- Where the two leads of a solar panel enter a microinverter, this part holds them and seals the wall.
- Datum: the wall's outer face, midway between the leads.
- Leads: two solar cables, 5.7 mm over the jacket, side by side at 8.5 mm.
- Opening: a slot with round ends, 19 x 10.5 mm at the datum, narrowing inwards by 2° on each side. The wall is 11.5 mm thick, plus paint.
- The leads are finished first; the part is then pressed in from outside, with nobody's hand inside.
- Pull: 80 N outwards on either lead.
- Inside, the leads' terminals stand 24 mm behind the datum, and soft potting is poured round them.
- Weather: -40 to 65 °C, IP67.
- Volume: 600,000 a year, two for each unit.

A loose grommet would leave a leak path along each lead, so this one is injection moulded round both leads, in TPU, which is soft enough to seal and to snap in.

An 80 N pull on one lead is spread over 21.9 mm of jacket: 80 N / (3.14 x 5.7 x 21.9 mm) = 0.2 MPa on the bond. But a solar cable's jacket is cross-linked polyolefin, and TPU does not bond to that by itself: on a bare jacket only the moulding's shrinkage and the opening's squeeze would grip the leads, both fade as TPU creeps, and neither the 80 N nor the seal along them could be counted on. So before moulding, the 21.9 mm of each jacket that the part covers is plasma treated and coated with a primer made to bond TPU to polyolefin. A sound bond of this kind holds 1 MPa or more in shear, about five times the pull's 0.2 MPa, and it closes the leak path along the lead. Pull and leak tests on samples aged in damp and from -40 to 65 °C must still confirm the primer.

The stem follows the opening's 2° taper but is 0.4 mm larger across, so it is tight along the whole wall. It is 11.9 mm long, which leaves 0.4 mm for paint. Behind it a barb overhangs the opening's inner end by 0.7 mm all round and takes the pull: 80 N / 35 mm² = 2.3 MPa on average. The nose narrows to 9.3 mm, less than the 10.5 mm mouth, so it finds its way in.

Outside, a flange of 24 x 15.5 mm stops it on the wall, and a smaller step carries the leads on.

The model, in OpenSCAD:

```openscad
// DC strain relief.

$fn = 96;

PORT_DRAFT = 2;
DC_PITCH = 8.5;
DC_CABLE = 5.7;
DC_PORT = 10.5;
PORT_WALL = 11.5;
SQUEEZE = 0.4;
RELIEF_STEM = 11.9;  // the stem is longer than the painted wall is thick
RELIEF_BARB = 0.7;
RELIEF_NOSE = 2.5;

port_d = DC_PORT;
pitch = DC_PITCH;
cable = DC_CABLE;
flange = [15.5, 4.5];  // diameter, height
step = [10.5, 7.5];
flange_draft = 5;
nose_draft = 20;
rounding = 1.5;
eps = 0.01;

throat = port_d - 2 * PORT_WALL * tan(PORT_DRAFT);

module at_cables() {
    for (y = [-pitch / 2, pitch / 2])
        translate([0, y, 0]) children();
}

// Drafted oval that narrows upwards from z = 0
module oval(d, height, taper) {
    hull() at_cables()
        cylinder(h = height, r1 = d / 2, r2 = d / 2 - height * tan(taper));
}

// The same, with its top edge rounded by r
module rounded_oval(d, height, taper, r) {
    cx = d / 2 - (height - r) * tan(taper) - r / cos(taper);
    steps = 16;
    hull() at_cables()
        rotate_extrude()
            polygon(concat(
                [[0, 0], [d / 2, 0]],
                [for (i = [0 : steps])
                    let (a = taper + (90 - taper) * i / steps)
                    [cx + r * cos(a), height - r + r * sin(a)]],
                [[0, height]]
            ));
}

difference() {
    union() {
        for (s = [flange, step])
            rounded_oval(s[0], s[1], flange_draft, rounding);

        // stem
        mirror([0, 0, 1])
            oval(port_d + SQUEEZE, RELIEF_STEM, PORT_DRAFT);

        // barbed nose
        translate([0, 0, -RELIEF_STEM])
            mirror([0, 0, 1])
                oval(throat + 2 * RELIEF_BARB, RELIEF_NOSE, nose_draft);
    }

    // cable holes; the jackets are plasma treated and primed here before moulding, or the TPU would not bond
    translate([0, 0, -RELIEF_STEM - RELIEF_NOSE - eps])
        at_cables()
            cylinder(h = RELIEF_STEM + RELIEF_NOSE + step[1] + 2 * eps, d = cable);
}
```
